- Task: hold the single bearing on the undriven side of a camera's tilt axis.
- It sits between two upright cheeks, each 2 mm thick with a 20.2 mm hole on the axis. Their facing sides are 20 mm apart.
- Datum: the camera-side face of the inner cheek.
- Bearing: 8 x 16 x 5 mm. Its end is flush with the datum, and it is put in from that side.
- The turning shaft, 8 mm at most, runs on through and out past the other cheek.
- Load: about 13 N across the axis, when the aircraft pulls 2 g.
- The cheeks must not be drawn together at the axis.
- Ten a year.

This is a round part with a load of only 13 N, so fit decides the shape. I turn it from 6061-T6.

A 2 mm long, 20 mm spigot at each end sits in a cheek's hole, with 0.1 mm of play all round. Between them the body is 23 mm across and 20 mm long. Its shoulders bear on both cheeks, so it acts as their spacer at the axis and is held endways without screws. Epoxy round both spigots takes up the play, so the housing can't shift or turn.

The bearing seat is 15.99 mm, a light press on the 16 mm outer ring, and 5 mm deep. Behind it the bore is 14 mm. That leaves a 1 mm shoulder for the outer ring and plenty of room round the turning shaft.

The seat and the spigot round it are cut in one chucking, so the bearing is concentric with that spigot. The other spigot follows in a collet. The piece is then anodised with the seat plugged, as a film of 10 µm would narrow it by about 0.01 mm and double the grip on the bearing.

The model, in FreeCAD:

```python
"""Idler housing. Z is the tilt axis and points away from the camera; the datum, the inner cheek's camera-side face, is at z = 82."""

import FreeCAD as App
import Part
from FreeCAD import Vector

PLATE = 2
EDGE = 0.3  # edge break and lead-in
PRESS = 0.01
BEARING_688 = (8, 16, 5, 10.6)
SMALL_CLAMP = (29, 10, 11)
SIDE_X = 94
TILT_TUBE = 20
IDLER_D = 23
TILT_BORE = BEARING_688[1] - PRESS
INNER_CHEEK, OUTER_CHEEK = SIDE_X - SMALL_CLAMP[1] - PLATE, SIDE_X + SMALL_CLAMP[1]


def lands(start, *steps, bore=False, lead=(EDGE, EDGE)):
    """(r, z) along a stepped round face, from z = start through (diameter, z) steps. Outer corners are broken; lead is the chamfer at each end."""
    way = -1 if bore else 1
    points = [(steps[0][0] / 2 - way * lead[0], start), (steps[0][0] / 2, start + lead[0])] if lead[0] else [(steps[0][0] / 2, start)]
    for (d, z), (following, _) in zip(steps, steps[1:]):
        a, b, c = d / 2, following / 2, min(EDGE, round(abs(d - following) / 5, 1))
        if abs(a - b) < EDGE:
            points += [(a, z), (b, z + EDGE)] if way * (a - b) > 0 else [(a, z - EDGE), (b, z)]
        else:
            points += [(a, z - c), (a - way * c, z), (b, z)] if way * (a - b) > 0 else [(a, z), (b - way * c, z), (b, z + c)]
    d, z = steps[-1]
    return points + ([(d / 2, z - lead[1]), (d / 2 - way * lead[1], z)] if lead[1] else [(d / 2, z)])


def half_section(outside, inside=None):
    """The face to revolve about Z: between an outer and an inner row of (r, z)."""
    inside = inside or [(0, outside[0][1]), (0, outside[-1][1])]
    points = [Vector(r, 0, z) for r, z in [*inside, *reversed(outside)]]
    return Part.Face(Part.makePolygon(points + points[:1]))


IDLER_OUTSIDE = lands(INNER_CHEEK, (TILT_TUBE, INNER_CHEEK + PLATE), (IDLER_D, OUTER_CHEEK), (TILT_TUBE, OUTER_CHEEK + PLATE))
IDLER_INSIDE = lands(INNER_CHEEK, (TILT_BORE, INNER_CHEEK + BEARING_688[2]), (BEARING_688[1] - 2, OUTER_CHEEK + PLATE), bore=True)

housing = half_section(IDLER_OUTSIDE, IDLER_INSIDE).revolve(Vector(0, 0, 0), Vector(0, 0, 1), 360)

result = housing
Part.show(result)
```
